Radial electromagnets steer a floating pump shaft by pulling on a ring around it. Design that ring.

- Shaft: steel, Ø34.04 mm, 22,020 rpm (2,306 rad/s). The ring must never slip or shift on it.
- Magnet: eight poles around the ring, each 12 mm wide and 28 mm high, with their faces on Ø48.8 mm. The gap to the ring is 0.4 mm.
- Neighbouring poles work in pairs. The field in the gap reaches 0.72 T and passes through the ring from one pole to the next.
- The shaft can move 0.2 mm up or down from its working height. The pull must not change with that.
- Collars of Ø47 mm stand against both ends.
- The outside must run true to the shaft's axis.
- Surroundings: nitrogen, with no oil or grease.
- Two bearings per pump and 400 pumps a year make 800 rings.

Each point of this ring passes eight poles in every turn, 367 times a second. In solid steel the changing field would drive eddy currents, which heat a rotor that has little cooling. So the ring is a bonded stack of stamped 0.35 mm electrical steel.

The gap fixes the outside at Ø48. With a Ø34 bore the ring is 7 mm thick, and a pole's field crowds to 0.72 x 12 / 7 = 1.23 T in it. That is below saturation.

The stack is 32 mm high and overhangs the poles by 2 mm at each end. A rise or fall of 0.2 mm therefore never uncovers a pole.

It is shrunk on, 0.04 mm tight. At speed the bore sees about 0.83 x 7,650 x 55² x 1.1 = 21 MPa, which opens it by 34 x 21 / 210,000 = 0.003 mm, so the grip holds. The rim is ground after shrinking, on the shaft itself, so that it runs true.

The model, in OpenSCAD:

```openscad
// Bearing target.

$fn = 192;

TARGET_R = 24;
SHAFT_R = 17;
RADIAL_H = 28;
OVERHANG = 2;

height = RADIAL_H + 2 * OVERHANG;

module band(r0, r1, z0, z1) {
    rotate_extrude()
        translate([r0, z0])
            square([r1 - r0, z1 - z0]);
}

band(SHAFT_R, TARGET_R, 0, height);
```
